- Needed: 80 a year, to carry the track wheel's shaft on a patrol robot.
- Datum: the chain case's outer face, z toward the wheel.
- Case: 60 mm bore in an 8 mm wall, M6 threads on an 86 circle at 45°; the case is 80 wide. The flange is bedded on it with a film of flange sealant, which keeps the cup's water out of the joint.
- Shaft: two 6205 bearings (25 x 52 x 15) pressed on it, at z = 9.4 to 24.4 and 43.7 to 58.7, with a 31 mm collar between them.
- Seal: 35 x 52 x 7, outboard.
- The wheel is a cup, 102 inside, with its floor at z = 68.7. Screw heads on its rim come down to z = 9.6.
- Loads at peak: chain 2,260 N at z = −22, belt 725 N at z = 43.7.
- Mud and water fill the cup.

The chain pulls outside the bearings, so the inner one carries most: 2,260 × (38.9 + 34.4) / 34.4 = 4.8 kN at peak, within a 6205's static rating. The housing only has to hold both rings in line.

I turn it from 6061-T6 bar and bore it from both ends. The rings stand still under the load, so their seats are a sliding 52.01 mm. The 46 mm bore between them leaves two shoulders, 0.2 mm closer than the shaft's collar is long. That is the end float, and it keeps the bearings from being clamped as the parts warm up. The outer seat runs on to the end and also takes the seal.

The barrel is 64 mm, 6 mm of wall over the bearings, and stops 1 mm short of the cup's floor. The 8 mm flange is 98 mm across, with flats at 80 to match the case. Its screw heads reach out to 48 mm radius, so the cup's 51 mm turns clear of them.

The model, in OpenSCAD:

```openscad
// Bearing housing. Its flange lies on z = 0, the wheel is at +z.

$fn = 192;
eps = 0.01;

SHEET = 3.04;
PLATE = 4.76;
CLEAR_M6 = 6.6;  // clearance hole
BEARING_D = 52;  // 6205, outside
BEARING_W = 15;  // 6205, width
EDGE = 0.5;  // lead-in chamfers
// H7 seats, in which a pair of standing outer rings floats between its shoulders
FREE_SEAT = 0.01;
END_FLOAT = 0.2;
HULL_HALF = 160;
STANDOFF_L = 60;
FRAME_T = PLATE;
FRAME_GAP = 36;
INNER_Y = HULL_HALF + STANDOFF_L;
TRACK_Y = INNER_Y + FRAME_T + FRAME_GAP / 2;
WHEEL_GROOVE = 50;
CHAIN_WHEEL_T = 7.2;
CHAIN_WHEEL_L = 25;
CHAIN_Y = 177;
CASE_W = 80;
CASE_T = 36;
CASE_Y = HULL_HALF + SHEET + CASE_T;  // its outer face
PILOT_PLAY = 0.15;
HOUSING_D = 64;
HOUSING_FLANGE_D = 98;
HOUSING_FLANGE_T = 8;
HOUSING_PILOT_D = 60;
HOUSING_PILOT = 5;
HOUSING_BORE = 46;
HOUSING_CIRCLE = 86;
RUNNER_L = 10;
WHEEL_FACE_Y = TRACK_Y + WHEEL_GROOVE / 2;  // the floor of the track sprocket's cup
BEARING_Y = [
    CHAIN_Y - CHAIN_WHEEL_T / 2 + CHAIN_WHEEL_L + RUNNER_L,
    WHEEL_FACE_Y - RUNNER_L - BEARING_W
];

seat = BEARING_D + FREE_SEAT;
deep = BEARING_W + END_FLOAT / 2;
end = WHEEL_FACE_Y - 1 - CASE_Y;

module flange() {
    linear_extrude(HOUSING_FLANGE_T)
        difference() {
            intersection() {
                circle(d = HOUSING_FLANGE_D);
                square([HOUSING_FLANGE_D, CASE_W], center = true);
            }
            for (a = [45 : 90 : 315])
                rotate(a)
                    translate([HOUSING_CIRCLE / 2, 0])
                        circle(d = CLEAR_M6);
        }
}

// Pilot and barrel, with their outer rims chamfered
module body() {
    pilot_r = (HOUSING_PILOT_D - PILOT_PLAY) / 2;
    r = HOUSING_D / 2;
    rotate_extrude()
        polygon([
            [0, -HOUSING_PILOT],
            [pilot_r - EDGE, -HOUSING_PILOT],
            [pilot_r, -HOUSING_PILOT + EDGE],
            [pilot_r, 0],
            [r, 0],
            [r, end - EDGE],
            [r - EDGE, end],
            [0, end]
        ]);
}

// Through bore with a bearing seat at each end
module bore() {
    r = seat / 2;
    shoulder_0 = BEARING_Y[0] + deep - CASE_Y;
    shoulder_1 = BEARING_Y[1] - END_FLOAT / 2 - CASE_Y;
    rotate_extrude()
        polygon([
            [0, -HOUSING_PILOT - eps],
            [r + EDGE + eps, -HOUSING_PILOT - eps],
            [r, -HOUSING_PILOT + EDGE],
            [r, shoulder_0],
            [HOUSING_BORE / 2, shoulder_0],
            [HOUSING_BORE / 2, shoulder_1],
            [r, shoulder_1],
            [r, end - EDGE],
            [r + EDGE + eps, end + eps],
            [0, end + eps]
        ]);
}

difference() {
    union() {
        flange();
        body();
    }
    bore();
}
```
